- Closes one end of two open ball rows on a sliding gripper finger, so that the balls cannot roll out.
- Datum: the underside of the finger's base, on its middle plane. The base end is flat, 6 mm wide and 4 mm high.
- Balls: 1.5 mm, centred 3.35 mm to each side at height 1.35 mm.
- The finger slides in a channel 7.4 mm wide, whose floor is 0.2 mm below the datum. Nothing may rub.
- Two M1 threads in the base, 1.6 mm to each side at height 2.6 mm, take countersunk screws with 1.8 mm heads at 90 degrees.
- On the inner ends there is 0.5 mm from the base to the gripper's middle. There two of these parts meet face to face and stop the closing stroke, with up to 26 N.
- Light dust, no coolant. 20,000 a year, four per gripper.

At 20,000 a year a flat plate this small is stamped. Stainless 304 strip, 0.5 mm thick, fills the room at the inner ends exactly. The holes are pierced and countersunk by coining while the piece is still in the strip, then it is blanked.

The plate covers the base end, 6 mm wide, but starts 0.1 mm above the underside, so it stays 0.3 mm off the channel floor. At ball height two rounded ears widen it to 7.1 mm. They reach 0.2 mm past the ball centres, enough to hold the rows, and keep 0.15 mm to each channel wall.

The countersinks are 1.9 mm across for 1.8 mm heads. The heads lie 0.05 mm below the surface, so the plates meet on their flat faces and not on the screws. Two countersunk screws also centre the plate, which keeps the ears off the walls.

The part in CadQuery (millimetres):

```python
"""Ball stopper, lying flat: Y is the height above the underside of the finger's base, and Z = 0 is the face on the base end."""

import cadquery as cq

GUIDE_H = 5.9
CHANNEL_DEPTH = 2.8
TRACK_Z = 4.65
FINGER_W = 6
BASE_H = 4
FINGER_LIFT = 0.2
STOPPER_T, STOPPER_R = 0.5, 0.3
STOPPER_W, STOPPER_EAR_D, STOPPER_HOLE, STOPPER_LIFT = 7.1, 1.4, 1.3, 0.1
SCREW_SINK_D = 1.9
SCREW_X = 1.6
SCREW_Z = 2.6
FLOOR = GUIDE_H - CHANNEL_DEPTH
FINGER_TRACK_Z = TRACK_Z - FLOOR - FINGER_LIFT

ears = (
    cq.Workplane("XY")
    .center(0, FINGER_TRACK_Z)
    .slot2D(STOPPER_W, STOPPER_EAR_D)
    .extrude(STOPPER_T)
)

stopper = (
    cq.Workplane("XY")
    .center(0, (BASE_H + STOPPER_LIFT) / 2)
    .rect(FINGER_W, BASE_H - STOPPER_LIFT)
    .extrude(STOPPER_T)
    .edges("|Z")
    .fillet(STOPPER_R)
    .union(ears)
    .faces(">Z")
    .workplane(origin=(0, 0, 0))
    .pushPoints([(SCREW_X, SCREW_Z), (-SCREW_X, SCREW_Z)])
    .cskHole(STOPPER_HOLE, SCREW_SINK_D, 90)
)

result = stopper
```
